This is the tube of a very small double-acting hydraulic cylinder. Heights are from the face where it meets its end cap.

- Cap: 9 mm round, with a 5.96 mm spigot that enters 2 mm. This joint is permanent and oil tight.
- Piston: 5.94 mm, 8.4 mm long, with one O-ring. Stroke 12.7 mm.
- Head, removable: its face is at 17.6. Inside it are an 8.5 mm bore 2.6 mm deep, then an M8 x 0.5 thread, full to 22.85, then a plain 7.5 mm bore to a flat floor at 23.7.
- A loose washer, nominally 0.6 mm thick and 4.4 to 7.4 mm across, lies on that floor. It is picked from 0.35 to 0.85 mm thick, to bring the head's port in line with the cap's; the head's heights are for the nominal one. The barrel tightens on it, and the piston stops on it.
- Head seal: O-ring, 7 x 0.8 mm.
- 20 bar, 30 at relief. Head torque 0.6 N m.
- Wet grit outside.
- 1,000 a year.

The bore, the thread and the head's pilot must share one axis, or the rod will bind. So the barrel is turned from 304, threaded and reamed in a single holding. Stainless also welds to the cap and needs no plating.

The bore is 6 mm and the outside 9 mm. The nose that enters the head has, in order, an 8.47 mm pilot, the O-ring's groove, the M8 x 0.5 thread and a plain 7.3 mm end. The pilot centres the head, so the thread only has to pull.

The nose ends at 23.1 mm, which leaves the piston its 12.7 mm between spigot and washer. A 0.35 mm gap under the head's face, still 0.1 mm with the thinnest washer, makes sure that it tightens on the washer alone. The thinnest wall that holds pressure is under the O-ring, 0.57 mm: 3 MPa x 3 / 0.57 = 16 MPa. A short cone at the mouth leads the piston's seal in.

The model, in CadQuery:

```python
"""Barrel."""

import cadquery as cq

LEAD = 0.3  # chamfer round the end that meets the cap
EDGE = 0.15  # broken edge of small turned pieces
BORE = 6
BARREL_D, BARREL_FROM = 9, 9.2
BARREL_THREAD = 8  # four turns of M8 x 0.5 on a 1 mm wall, tightened with 0.6 N m and set with thread lock
HEAD_FROM = 26.8
HEAD_GAP = 0.35
HEAD_SEAT_D = 8.5
PILOT_PLAY = 0.03
NOSE_PILOT, NOSE_GROOVE, NOSE_THREAD, NOSE_L, NOSE_D = 1.25, 2.35, 4.6, 5.5, 7.3  # where each ends, from the head's face
SMALL_CORD = 0.8
SQUEEZE = 0.15
SEAL_LEAD, SEAL_RAMP = 0.25, 0.5  # rise and length of the cone that leads an O-ring on or in


def half_section(points):
    """The sketch to revolve about Z, from (radius, z) corners."""
    return cq.Workplane("XZ").polyline(points).close()


BARREL_L = HEAD_FROM - BARREL_FROM  # to the head's face
NOSE_R, NOSE_ROOT = (HEAD_SEAT_D - PILOT_PLAY) / 2, HEAD_SEAT_D / 2 - SMALL_CORD * (1 - SQUEEZE)
NOSE_OUTLINE = [(NOSE_D / 2, NOSE_L), (NOSE_D / 2, NOSE_THREAD + (BARREL_THREAD - NOSE_D) / 2), (BARREL_THREAD / 2, NOSE_THREAD),
                (BARREL_THREAD / 2, NOSE_GROOVE), (NOSE_ROOT, NOSE_GROOVE), (NOSE_ROOT, NOSE_PILOT), (NOSE_R, NOSE_PILOT),
                (NOSE_R, -HEAD_GAP), (BARREL_D / 2 - EDGE, -HEAD_GAP), (BARREL_D / 2, -HEAD_GAP - EDGE)]
BARREL_OUTLINE = [*((r, BARREL_L + z) for r, z in NOSE_OUTLINE), (BARREL_D / 2, LEAD), (BARREL_D / 2 - LEAD, 0)]
BARREL_INSIDE = [(BORE / 2 + SEAL_LEAD, BARREL_L + NOSE_L), (BORE / 2, BARREL_L + NOSE_L - SEAL_RAMP), (BORE / 2, 0)]

barrel = half_section(BARREL_OUTLINE + BARREL_INSIDE[::-1]).revolve(360, (0, 0), (0, 1))

result = barrel
```
